The elbow motor of a welding robot sticks out of a cast drum, and this part covers it against grinding dust and spatter to IP54; 200 are needed a year. From the drum's flat end face, which has a round mouth of 156 and an outside diameter of 199, the motor with its sockets stands out 166 within a circle of 130, and four M5 threads lie on a 178 circle, 90° apart. A rubber gasket, 0.8 thick when squeezed, lies between drum and cover, and the cover rides on the moving arm, so it should be light.

A seam would be a leak, so I want one closed hood, and light. ABS, injection-moulded with a 3 mm wall, gives both. The shape opens in one direction only, so a plain two-plate mould without slides does, which matters at 200 a year.

The hood is an octagon, 146 across flats at the mouth and 138 at the end, 180 deep. That is about 1.3° of draft a side. Inside, 177 of depth clears the motor's 166. Across its flats the octagon is narrower than the drum's mouth, so a brim of 168 diameter reaches over the edge and presses the gasket all round. Four tabs, 4 thick, take the screws.

Inside corners are rounded to 3 along the walls and 1.5 at the end, because ABS cracks from sharp ones. The three raised pads on the end are hollowed behind, so no thick spot sinks.

The part in FreeCAD (millimetres):

```python
"""J3 motor cover."""

import math
import FreeCAD as App
import Part
from FreeCAD import Vector

Z = Vector(0, 0, 1)
CLEARANCE = {3: 3.4, 4: 4.5, 5: 5.5, 6: 6.6, 8: 9, 10: 11, 12: 13.5, 16: 18}
DRAFT = 1.5
J3_DRUM_MOUTH = 78
J3_COVER_TABS = 89
J3_COVER_FLATS, J3_COVER_DEPTH = (146, 138), 180
COVER_WALL, COVER_TAB_W, COVER_TAB_T, COVER_BRIM = 3, 36, 4, 6


def polar(radius, angle):
    return radius * math.cos(math.radians(angle)), radius * math.sin(math.radians(angle))


def outline(points, corner):
    """A closed wire through the points of a convex polygon, with its corners rounded."""
    if not corner:
        return Part.makePolygon(points + points[:1])
    arcs = []
    for i, p in enumerate(points):
        back = (points[i - 1] - p).normalize()
        ahead = (points[(i + 1) % len(points)] - p).normalize()
        half = back.getAngle(ahead) / 2
        inward = (back + ahead).normalize()
        reach = corner / math.tan(half)
        middle = p + inward * (corner / math.sin(half) - corner)
        arcs.append((p + back * reach, middle, p + ahead * reach))
    edges = []
    for i, (start, middle, end) in enumerate(arcs):
        edges.append(Part.Arc(start, middle, end).toShape())
        edges.append(Part.LineSegment(end, arcs[(i + 1) % len(arcs)][0]).toShape())
    return Part.Wire(edges)


def oblong(w, h, radius, z=0):
    x, y = w / 2, h / 2
    return outline([Vector(-x, -y, z), Vector(x, -y, z), Vector(x, y, z), Vector(-x, y, z)], radius)


def octagon(apothem, corner, z=0):
    radius = apothem / math.cos(math.radians(22.5))
    return outline([Vector(*polar(radius, 22.5 + k * 45), z) for k in range(8)], corner)


def prism(w, h, radius, length, taper):
    """A rounded block standing on the XY plane that narrows toward its top."""
    inset = length * math.tan(math.radians(taper))
    top = oblong(w - 2 * inset, h - 2 * inset, radius - inset, length)
    return Part.makeLoft([oblong(w, h, radius), top], True, True)


def cover_ears(mouth, tabs):
    ear = prism(tabs + 18 - mouth, COVER_TAB_W, 3, COVER_TAB_T, DRAFT)
    ear.translate(Vector((mouth - 9 + tabs + 9) / 2, 0, 0))
    return [ear.rotated(Vector(), Z, k * 90) for k in range(4)]


def motor_cover(flats, depth, tabs, mouth, blend=0):
    """An octagonal hood with four screw tabs, and a brim that lands all round the drum's mouth."""
    def hood(wall, corner):
        apothem, height = flats[0] / 2 - wall, depth - wall
        inset = (flats[0] - flats[1]) / 2 * height / depth
        top = octagon(apothem - inset, corner - inset if corner else 0, height)
        return Part.makeLoft([octagon(apothem, corner), top], True, True)

    brim = Part.makeCone(mouth + COVER_BRIM, mouth + COVER_BRIM - 0.1, COVER_WALL)
    body = hood(0, 2 * COVER_WALL).fuse(brim).removeSplitter()
    if blend:
        foot = [e for e in body.Edges
                if abs(e.CenterOfMass.z - COVER_WALL) < 1e-3
                and math.hypot(e.CenterOfMass.x, e.CenterOfMass.y) > flats[1] / 2 - 1]
        body = body.makeFillet(blend, foot)
    body = body.multiFuse(cover_ears(mouth, tabs)).removeSplitter()

    # its corners are rounded against cracking
    hollow = hood(COVER_WALL, 0)
    top = depth - COVER_WALL
    hollow = hollow.makeFillet(COVER_WALL, [e for e in hollow.Edges if 1 < e.CenterOfMass.z < top - 1])
    hollow = hollow.makeFillet(COVER_WALL / 2, [e for e in hollow.Edges if abs(e.CenterOfMass.z - top) < 1e-3])
    body = body.cut(hollow)

    for k in range(4):
        body = body.cut(Part.makeCylinder(CLEARANCE[5] / 2, COVER_TAB_T + 2, Vector(*polar(tabs, k * 90), -1)))
    return body.removeSplitter()


cover = motor_cover(J3_COVER_FLATS, J3_COVER_DEPTH, J3_COVER_TABS, J3_DRUM_MOUTH, COVER_WALL)
for y in (-31, 0, 31):
    rib = prism(64, 14, 6.5, 3, 35).translated(Vector(0, y, J3_COVER_DEPTH))
    groove = prism(60, 10, 4.5, 3, 35).translated(Vector(0, y, J3_COVER_DEPTH - COVER_WALL))
    cover = cover.fuse(rib.rotated(Vector(), Z, -45))
    cover = cover.cut(groove.rotated(Vector(), Z, -45))

result = cover.removeSplitter()
Part.show(result)
```
